In a powered roller deck, two long side rails carry the rollers. The roller axles float at one end, so they don't hold the rails apart. Three cross ties must do that between the deck's main beams.

- The rails' inner faces are 1,545 apart. Each rail is a channel folded from 5 sheet, with a lower flange 50 wide, pointing outwards, its underside 605 above the floor. The bend's outside radius is 10, so the outer 40 of the flange is flat.
- The ties sit under the flanges, at the deck's middle and 380 to each side.
- A skewed load can push one rail outwards with 3.8 kN, at 740 above the floor. Assume that one tie takes it all.
- A thin chain tray rests on the ties beside one rail.
- Clear space below: down to 450 above the floor.
- Nothing may project past the rails' outer edges.
- 90 a year.

A sideways push on the rail reaches this tie as tension and, because it acts well above it, as bending. That calls for depth and a flat top. I use S235 box section 50 x 70 x 4, standing on its narrow side. It only needs sawing to length.

The push acts 740 - 570 = 170 above the tube's middle, so the moment is 3,800 x 170 = 646,000 N mm. With about 16,000 mm³ of section modulus, that gives 40 MPa. The direct tension adds about 4.

The length is 1,620. The rails measure 1,645 over their outer edges, so the tube ends 12.5 inside each. Each flange laps it by 37.5, but the bend takes 10 of that, so 27.5 rests on it for the weld. At the flange the push has a lever of 740 - 605 = 135, and so a moment of 513,000 N mm. Welds along the tube's two sides alone are too short for that, so the lap must be welded all round. With a throat of 3 the weld then sees about 145 MPa, and a fillet weld in S235 may carry about 200. The flat top also carries the chain tray.

It is welded into the deck and powder coated with it, with no holes or end preparation.

The model, in CadQuery:

```python
"""Deck brace."""

import cadquery as cq

BRACE_W = 50
BRACE_H = 70
BRACE_WALL = 4
MEMBER_L = 1620


def box_tube(width, height, wall, length):
    """Rectangular tube along x, about its middle."""
    outer = cq.Workplane("XY").box(length, width, height).edges("|X").fillet(2 * wall)
    inner = (
        cq.Workplane("XY")
        .box(length, width - 2 * wall, height - 2 * wall)
        .edges("|X")
        .fillet(wall)
    )
    return outer.cut(inner)


result = box_tube(BRACE_W, BRACE_H, BRACE_WALL, MEMBER_L)
```
